- A robot arm's shoulder turns in a ball bearing in the turret's cheek. This piece closes the bearing from outside, keeps its inner ring from wandering off, and is seen by everyone.
- Datum: the cheek's outer face, z 0, outward positive; all on the shoulder axis.
- Arm's journal: Ø14.95, its end at z −0.8, with a bore of Ø8.3 down to z −4.3 and an M2 thread in that floor.
- Bearing 15 × 21 × 4: outer face at z −1; inner ring 16.9 mm outside.
- Cheek: hole of Ø17.6 round the piece. The cheek stands still while the arm turns.
- Load: none that lasts, as the joint's other side holds the arm sideways.
- 300 a year; indoors; the arm round it is painted white.

Nothing but its screw loads this piece for long and it must match the painted arm, so it is printed in resin, face up, and painted white.

The disc is 16.8 mm across and 1 mm thick. It covers nearly all of the bearing's inner ring and none of the outer one, and leaves an even gap of 0.4 mm in the cheek. Resting on the journal's end, it stays 0.2 mm off the ring, so the ring can float and the bearing isn't squeezed. Its face stands 0.2 mm proud of the cheek.

A plug of 8 mm, 3.5 mm long, centres it in the journal's bore and reaches the floor, so the M2 screw clamps against solid ground. The counterbore is 4.2 mm wide and 2.2 mm deep, which sinks a 2 mm high screw head just under the face and leaves 2.3 mm of resin beneath it.

The model, in FreeCAD:

```python
"""Shoulder disc. Its outer face is on z = 0, which lies 0.2 outward of the brief's datum, the cheek's outer face."""

import FreeCAD as App
import Part
from FreeCAD import Vector

M2 = (2.4, 4.2, 3, 3)
SHOULDER_DISC_D, SHOULDER_DISC_T, SHOULDER_PLUG_D, SHOULDER_PLUG_L = 16.8, 1, 8, 3.5
DISC_SINK = 2.2

lead = 0.3
bottom = -SHOULDER_DISC_T - SHOULDER_PLUG_L


def boss(d, root, tip):
    return Part.makeCylinder(d / 2, abs(tip - root), Vector(0, 0, min(root, tip)))


def bore(d, mouth, floor):
    """A cutter that stands 1 proud of the mouth."""
    return Part.makeCylinder(d / 2, mouth - floor + 1, Vector(0, 0, floor))


disc = boss(SHOULDER_DISC_D, -SHOULDER_DISC_T, 0)
disc = disc.fuse(boss(SHOULDER_PLUG_D, -SHOULDER_DISC_T, bottom)).removeSplitter()

# Leads on the outer rims of the disc and the plug
rims = [e for e in disc.Edges if min(abs(e.CenterOfMass.z), abs(e.CenterOfMass.z - bottom)) < 1e-4]
disc = disc.makeChamfer(lead, rims)

disc = disc.cut(bore(M2[1], 0, -DISC_SINK))
disc = disc.cut(bore(M2[0], 0, bottom - 1))

result = disc
Part.show(result)
```
